This is the moving half of a drone arm's fold joint, 240 a year. Datum: x outward along the arm from the hinge pin, z up.

- Hinge: an upright 5 mm pin at y -24. The fixed half has three leaves on it, at z within ±2.4 and from 7.4 to 12 either way. Our half turns 130° clockwise.
- The fixed half's tongue, a half ring, fills the side y > 0 up to x 43.
- A lock sleeve draws both halves together. Its cone narrows outward from 39.6 mm at x 28, by 0.08 mm per mm; its thread, M38 x 1.5, runs from x 52 to 89. A 35 x 2 mm O-ring under it, at x 46.5, brakes it.
- Arm: carbon tube of 31.75 mm, starting at x 46, bonded, with a 3 mm locking pin at x 80 from -y.
- Six leads in a 17 mm braid pass through and bend with the fold.

The rotors lift with 350 N at x 387. Outdoors, rain.

The cone, thread and tube socket must share one axis, or the sleeve can't seat on both halves. They are turned in one chucking, from 7075-T6 for strength in thin walls. The collar, half neck and hinge leaves are milled afterwards.

Up to x 43.2 the side y > 0 is cut away for the other half's tongue. What remains is a half neck that carries its share of the cone. Two leaves, 4.8 mm thick, fit between the other half's three with 0.1 mm of play.

The socket is 32 mm, which leaves a glue line of 0.12 mm over 43 mm of tube. The O-ring sits in a 35.4 mm relief before the thread. The full ring is thinnest there, 1.7 mm: 350 N x 340 mm / 1447 mm³ = 82 MPa, with no help from tube or sleeve.

The bore stays open at 27 mm, and its mouth is chamfered by 1 mm where the leads bend over it.

The model, in CadQuery:

```python
"""Outer knuckle."""

import math

import cadquery as cq

BOND_BORE = 32
CLOCK_D = 3
LEAD_IN = 0.4
PIN_Y = -24
PIN_D, LUG_R, LUG_HALF, LUG_FILLET = 5, 5, 12, 8
LUG_SLOT = (2.4, 7.4)  # the inner knuckle's two slots
LUG_PLAY = 0.1
KNUCKLE_BORE = 27
COLLAR_R, COLLAR_LENGTH = 18.5, 10
CONE_FROM, CONE_TO, CONE_D = 28, 43, (39.6, 38.4)  # the sleeve's seat on both halves
BEAD_AT, BEAD_W = (16, 21), 2
TONGUE_GAP = 0.2
EASE = 1
LOCK_THREAD = 38
THREAD_FROM, RELIEF_D, KNUCKLE_TO = 48, 35.4, 89
KNUCKLE_PINS = (-32, 80)  # inner, outer
ARM_FROM = 45
ARM_TUBE_FROM = 46


def block(xs, ys, zs):
    size = [abs(b - a) for a, b in (xs, ys, zs)]
    return cq.Workplane("XY").box(*size, centered=False).translate((min(xs), min(ys), min(zs)))


def lugged(r, half, drop, radius, plane):
    """A barrel with a lug toward its -y, blended by the cutter's radius."""
    blend_x = half + radius
    blend_y = -math.sqrt((r + radius) ** 2 - blend_x**2)
    k = r / (r + radius)
    return (
        cq.Workplane(plane)
        .moveTo(-half, -drop)
        .lineTo(half, -drop)
        .lineTo(half, blend_y)
        .tangentArcPoint((k * blend_x, k * blend_y), relative=False)
        .threePointArc((0, r), (-k * blend_x, k * blend_y))
        .tangentArcPoint((-half, blend_y), relative=False)
        .close()
    )


def hinge_collar():
    """The collar and lug block of the knuckle."""
    plane = cq.Plane(origin=(COLLAR_LENGTH, 0, 0), xDir=(0, 0, 1), normal=(-1, 0, 0))
    collar = lugged(COLLAR_R, LUG_HALF, LUG_R - PIN_Y, LUG_FILLET, plane).extrude(COLLAR_LENGTH - LUG_PLAY)
    lug = block((0, COLLAR_LENGTH), (PIN_Y - LUG_R, PIN_Y + LUG_R), (-LUG_HALF, LUG_HALF))
    barrel = cq.Workplane("XY", origin=(0, PIN_Y, -LUG_HALF)).circle(LUG_R).extrude(2 * LUG_HALF)
    return collar.union(lug).union(barrel)


def tongue_profile(start):
    """Radius along the split part of the joint: a neck with two beads, then the sleeve's cone."""
    neck, bead = COLLAR_R, CONE_D[0] / 2
    beads = [point for x in BEAD_AT for point in ((x - (bead - neck), neck), (x, bead), (x + BEAD_W, bead), (x + BEAD_W, neck))]
    return [(start, neck), *beads, (CONE_FROM - 2 - (bead - neck), neck), (CONE_FROM - 2, bead), (CONE_FROM, bead), (CONE_TO, CONE_D[1] / 2)]


ring = CONE_TO + TONGUE_GAP
knuckle = (
    cq.Workplane("XY")
    .polyline([
        (LUG_PLAY, KNUCKLE_BORE / 2),
        *tongue_profile(LUG_PLAY),
        (ARM_FROM, CONE_D[1] / 2),
        (ARM_FROM, RELIEF_D / 2),
        (THREAD_FROM, RELIEF_D / 2),
        (THREAD_FROM, LOCK_THREAD / 2),
        (KNUCKLE_TO - 1, LOCK_THREAD / 2),
        (KNUCKLE_TO, LOCK_THREAD / 2 - 1),
        (KNUCKLE_TO, BOND_BORE / 2 + LEAD_IN),
        (KNUCKLE_TO - LEAD_IN, BOND_BORE / 2),
        (ARM_TUBE_FROM, BOND_BORE / 2),
        (ARM_TUBE_FROM, KNUCKLE_BORE / 2),
    ])
    .close()
    .revolve(360, (0, 0, 0), (1, 0, 0))
    .union(hinge_collar())
)

bore = (
    cq.Workplane("XY")
    .polyline([
        (LUG_PLAY, 0),
        (LUG_PLAY, KNUCKLE_BORE / 2 + EASE),
        (LUG_PLAY + EASE, KNUCKLE_BORE / 2),
        (LUG_PLAY + ARM_FROM, KNUCKLE_BORE / 2),
        (LUG_PLAY + ARM_FROM, 0),
    ])
    .close()
    .revolve(360, (0, 0, 0), (1, 0, 0))
)
clock_hole = cq.Workplane("XZ", origin=(KNUCKLE_PINS[1], 0, 0)).circle(CLOCK_D / 2).extrude(LOCK_THREAD)
knuckle = knuckle.cut(bore).cut(clock_hole).cut(block((0, ring), (0, 30), (-30, 30)))

slot = LUG_SLOT[0] + LUG_PLAY
lug_top = LUG_SLOT[1] - LUG_PLAY
for zs in ((-slot, slot), (-20, -lug_top), (lug_top, 20)):
    knuckle = knuckle.cut(block((-20, COLLAR_LENGTH), (-40, -COLLAR_R), zs))

pin_hole = (
    cq.Workplane("XZ", origin=(0, PIN_Y, 0))
    .polyline([
        (0, lug_top),
        (PIN_D / 2 + LEAD_IN, lug_top),
        (PIN_D / 2, lug_top - LEAD_IN),
        (PIN_D / 2, lug_top - 2 * LUG_HALF),
        (0, lug_top - 2 * LUG_HALF),
    ])
    .close()
    .revolve(360, (0, 0, 0), (0, 1, 0))
)
knuckle = knuckle.cut(pin_hole)

result = knuckle
```
